At hip height, a jumping toy's two side plates need tying together from behind, and the foot of its central rail needs holding. Measured from the foot pivot, each 3 mm plate offers a tab 17.5 mm high and 9 mm long, centred 8 mm below and notched for a rubber ring behind this part, with 41.5 mm between the plates; the rail is 18 mm wide, ends 22 mm below, stands 1.5 mm in front of this part with a 12.7 mm square adhesive pad between them at 7 mm below, and is to be lashed to it by a rubber ring of 1.5 mm cord at 17 mm below. The sliding body's sleeve comes down to 15 mm above the pivot in normal running and should find a stop here if a child pushes it further; 50,000 are needed a year, and no wet glue is allowed.

Everything here joins in one plane, so a flat piece of 3 mm plywood does it, laser-cut. Two slots of 3.2 x 17.7 mm drop over the plates' tabs with 0.2 mm of play and set the plates' spacing. A rubber ring round each tab, behind the brace, then keeps it on. The piece is 57.5 mm wide, which leaves nearly 5 mm of wood outside each slot.

The ring must pass round rail and brace together. So a tongue as wide as the rail hangs from the middle, with a 3 mm gap on either side for the 1.5 mm cord. Notches in the tongue match the ring's height and keep it from slipping off.

The top edge lies 3.5 mm above the pivot. That is more than 11 mm below the sleeve's normal travel, so it is touched only when someone pushes the body down by hand.

The model, in build123d:

```python
"""Brace, drawn lying flat: heights from the foot pivot run along y, and the thickness along z."""

from build123d import *

PLY = 3
PLAY = 0.2  # tabs in their slots
GAP = 41.5
NECK = 14.5
CORD = 1.5
NOTCH = CORD + 0.3
STEM = 18
STEM_RING_Z = -17
BRACE_W, BRACE_H, BRACE_Z, BRACE_TAB = 57.5, 23, -8, 17.5
TONGUE_BOTTOM, TONGUE_GAP = -23, 3


def rounded(corners):
    """A face from corners (u, v, radius)."""
    with BuildSketch() as face:
        Polygon(*[corner[:2] for corner in corners], align=None)
        for u, v, radius in corners:
            if radius:
                fillet(face.vertices().sort_by_distance((u, v, 0))[0], radius)
    return face.sketch


def both_sides(half):
    """Corners of the right half, and their mirror images."""
    return half + [(-u, v, radius) for u, v, radius in reversed(half)]


def ring_notch(side):
    """The round-bottomed notch that a rubber ring lies in, on the +v or -v edge of a neck."""
    with BuildSketch() as notch:
        with Locations((0, side * (NECK / 2 + NOTCH))):
            SlotOverall(2 * NOTCH, NOTCH, rotation=90)
    return notch.sketch


top, bottom, gap_top = BRACE_Z + BRACE_H / 2, BRACE_Z - BRACE_H / 2, STEM_RING_Z + NOTCH / 2
gap_x = STEM / 2 + TONGUE_GAP
with BuildPart() as brace:
    with BuildSketch():
        add(rounded(both_sides([
            (STEM / 2, TONGUE_BOTTOM, 3), (STEM / 2, gap_top, 0), (gap_x, gap_top, 1), (gap_x, bottom, 1.5),
            (BRACE_W / 2, bottom, 2.5), (BRACE_W / 2, top, 2.5)])))
        with Locations((0, STEM_RING_Z)):
            add([ring_notch(1), ring_notch(-1)], rotation=90, mode=Mode.SUBTRACT)
        with Locations((0, BRACE_Z)):
            with GridLocations(GAP + PLY, 0, 2, 1):
                Rectangle(PLY + PLAY, BRACE_TAB + PLAY, mode=Mode.SUBTRACT)
    extrude(amount=PLY)

result = brace.part
```
